Please design the ring that clamps a robot thumb's silicone bellows to the aluminium palm frame. Measure x across from the wrist axis and z up from the wrist, on the frame's palm face.

The bellows' neck is a U, open toward +x. Its side lies at x = −25.5, its bottom and top at z = 6.5 and 38.5, and its corners have a 10.3 mm radius. A 1 mm lip turns 3 mm outward on the frame and stops at x = −8. Its outer 1.5 mm is a bead that rises 0.7 mm further.

The frame has M1.6 threads at (−1.5, 2.8), (−1.5, 41.1) and (−28.5, 40.6), each in a seat 3.2 mm across and 0.8 mm deep. A motor passes through the open side.

The bellows is fitted first, so the ring must come in from the side. The thumb's 90° swing tugs at the lip. We need 1,000 a year, for dry indoor use.

A closed ring could not pass the fitted bellows, so this one is a horseshoe. It slides round the neck from the −x side with 0.3 mm of play and then drops over the bead.

It is milled from 6061 and hard anodised. At 2.7 mm thick it has room for two depths. A 0.8 mm recess squeezes the 1 mm lip by 20%. Outside it, a 1.7 mm groove takes the bead and leaves 1 mm of metal above. The land between neck and groove keeps the bead from pulling inward. Round the neck the silicone bends and rubs on the ring as the thumb swings, and a sharp edge there could tear it. So both edges have a 0.3 mm radius, the lower one as far as the recess goes. That leaves 0.5 mm of the 0.8 mm land flat on the lip. The same radius runs on round the ring's outer top edge.

Three bosses, 3.1 mm across and 0.7 mm high, enter the frame's seats and take the side pull off the small screws. Recess and groove stop at x = −6.5, so the two arms are solid at their screws. The groove is 2.2 mm wide with 1.05 mm corners, which suits a 2 mm cutter at this shallow depth.

CAD program (build123d, mm):

```python
"""Bellows ring. Its x is the brief's x and its y the brief's z; z = 0 is the frame's palm face, and z rises away from the frame."""

import math
from build123d import *

EDGE_R = 0.3  # the silicone bends over the edges round the neck
RING_T = 2.7
RING_GAP = 0.8
RING_PLAY = 0.3
RING_BOSS = (3.1, 0.7)
RING_SCREWS = [(-1.5, 2.8), (-1.5, 41.1), (-28.5, 40.6)]  # clear of the bellows, for a straight driver from the palm side
LIP_T, LIP_W, LIP_END, BEAD, NECK_R = 1, 3, -8, (1.5, 0.7), 10.3  # the bellows' lip turns outward and ends in a bead: width and height
BELLOWS = [((3.5, 0), (-25.5, 0), 6.5, 38.5, 3), ((3.6, -6), (-25.6, -1.6), 6, 38.8, 3), ((3.6, -14), (-25.8, -2.9), 4, 39.5, 3),
           ((-1, -23.5), (-26.8, -3.8), 1.2, 39.3, 2.8), ((-10.5, -28), (-31.2, -3.7), 1, 38, 2.6), ((-17, -30), (-36, -3.9), 0.5, 37, 2.5),
           ((-23.5, -32), (-40.8, -4.2), -0.7, 36.2, 2.5), ((-30, -33.5), (-45.5, -4.6), -2, 35.6, 2.5), ((-36.5, -35), (-50.2, -5.4), -2.6, 35.2, 2.5)]
CUT = Mode.SUBTRACT


def belt(*circles):
    """The outline that runs anticlockwise round circles (u, v, r); r = 0 is a corner, a negative r a hollow."""
    spans = []
    for (u0, v0, r0), (u1, v1, r1) in zip(circles, circles[1:] + circles[:1]):
        way = math.atan2(v1 - v0, u1 - u0) - math.asin((r1 - r0) / math.hypot(u1 - u0, v1 - v0))
        out = Vector(math.sin(way), -math.cos(way))
        spans.append((Vector(u0, v0) + out * r0, Vector(u1, v1) + out * r1))
    edges = []
    for (a, b), (c, _) in zip(spans, spans[1:] + spans[:1]):
        edges.append(Edge.make_line(a, b))
        if (c - b).length > 1e-6:
            edges.append(Edge.make_tangent_arc(b, b - a, c))
    return Face(Wire(edges))


def discs(d, *places):
    return Sketch([Pos(*p) * Face(Wire.make_circle(d / 2)) for p in places or [(0, 0)]])


def round_neck(out, end=20):
    """The U that lies so far outside the bellows' neck; it ends square on the side where the swing motor passes."""
    _, (x, _), z0, z1, _ = BELLOWS[0]
    return belt((end, z0 - out, 0), (end, z1 + out, 0), (x + NECK_R, z1 - NECK_R, NECK_R + out), (x + NECK_R, z0 + NECK_R, NECK_R + out))


def ring_outline():
    low, high, corner = RING_SCREWS
    return belt((*low, 2.5), (*high, 2.5), (*corner, 3), (-32, 35, 3), (-23.3, 21, 12), (-20.5, 14.5, 12), (-20, 2.3, 2))


def ring_recesses():
    """Outline and depth of the recess for the bellows' lip, and of the groove for its bead."""
    recess = round_neck(LIP_W + RING_PLAY, LIP_END + 1.5)
    groove = (recess - round_neck(LIP_W - BEAD[0] - 0.4)).face()
    return [(face.fillet_2d(1.05, face.vertices().group_by(Axis.X)[-1]), depth) for face, depth in ((recess, RING_GAP), (groove, LIP_T + BEAD[1]))]


with BuildPart() as ring:
    extrude(ring_outline(), RING_T)
    extrude(round_neck(RING_PLAY), RING_T, mode=CUT)
    fillet(ring.faces().sort_by(Axis.Z)[-1].edges(), EDGE_R)
    extrude(discs(RING_BOSS[0], *RING_SCREWS), -RING_BOSS[1])
    for outline, depth in ring_recesses():
        extrude(outline, depth, dir=(0, 0, 1), mode=CUT)
    neck = Pos(0, 0, RING_GAP) * round_neck(RING_PLAY)  # the lower edge, where the lip turns out of the neck
    fillet([e for e in ring.edges() if neck.distance_to(Vertex(*(e @ 0.5))) < 0.1], EDGE_R)
    extrude(discs(1.8, *RING_SCREWS), RING_T, both=True, mode=CUT)

result = ring.part
```
